- Holds the lower end of a vertical bar that keeps plug-in cards seated in a computer case.
- Datum: z = 0 is the top of the steel floor on which the part stands for good; x = 0 is the back of the bar, which lies at +x; y = 0 is the bar's middle.
- The bar is 24 mm wide and is fixed by one M3 screw along x at z = 14. The screw is driven from +x, and nobody can reach behind to hold a nut.
- Load: 20 N along x at the screw, from rubber pads and 5 g road shocks.
- The bar comes off whenever a card is changed.
- Indoors; it is in place before the case is painted.
- Quantity: 200 a year.

A simple angle does this job: one leg welded to the floor, the other flat against the bar. It is laser cut from 1.21 mm DC01 and folded once.

The upright is 20 mm wide and 22 mm high, which leaves 8 mm of sheet above the screw's axis. A 4.2 mm hole at z = 14 takes an M3 clinch nut, so the thread stays in place when the screw is driven from the front. The 16 mm foot points away from the bar and gives room for spot welds.

The fold carries the most. 20 N at 14 mm is 280 N mm, and the section 20 x 1.21² / 6 = 4.9 mm³ then sees 57 MPa. DC01 yields at 140 MPa or more, so the lug needs no rib.

CAD program (build123d, mm):

```python
"""Bar lug. Welded to the bottom panel at z = 0; the hold-down bar lies on x = 0"""

from build123d import *

X, Y, Z = Vector(1, 0, 0), Vector(0, 1, 0), Vector(0, 0, 1)
T, BEND_R = 1.21, 1.0  # 18 gauge sheet, inside radius
M3_CLINCH = 4.2
LUG_W, LUG_L, LUG_FOOT, LUG_SCREW = 20, 22, 16, 14


def at(point, axis=Z, x=None):
    """The place at point whose z runs along axis."""
    return Location(Plane(origin=point, z_dir=axis, x_dir=x or (Y if abs(Vector(axis).X) > 0.5 else X)))


def wall_y(y):
    """Sketch plane across the case: (x, z), facing the front."""
    return Plane.XZ.offset(-y)


def folded(plane, points, length, t=T, r=BEND_R):
    """Bent sheet: one face runs through the points on plane, and the metal lies to their left."""
    points = [Vector(p) for p in points]
    ways = [(b - a).normalized() for a, b in zip(points, points[1:])]
    lefts = [Z.cross(w) for w in ways]
    others = [p + (a + b) * (t / (1 + a.dot(b))) for p, a, b in zip(points, lefts[:1] + lefts, lefts + lefts[-1:])]
    section = Face(Wire.make_polygon(points + others[::-1]))
    for near, far, a, b in zip(points[1:], others[1:], ways, ways[1:]):
        for corner, radius in zip((near, far), (r + t, r) if a.cross(b).Z > 0 else (r, r + t)):
            section = section.fillet_2d(radius, [section.vertices().sort_by_distance(corner)[0]])
    return Solid.extrude(plane * section, plane.z_dir * length)


with BuildPart() as lug:
    add(folded(wall_y(LUG_W / 2), [(-LUG_FOOT, 0), (0, 0), (0, LUG_L)], LUG_W))
    with Locations(at((0, 0, LUG_SCREW), X)):
        Hole(M3_CLINCH / 2)

result = lug.part
```
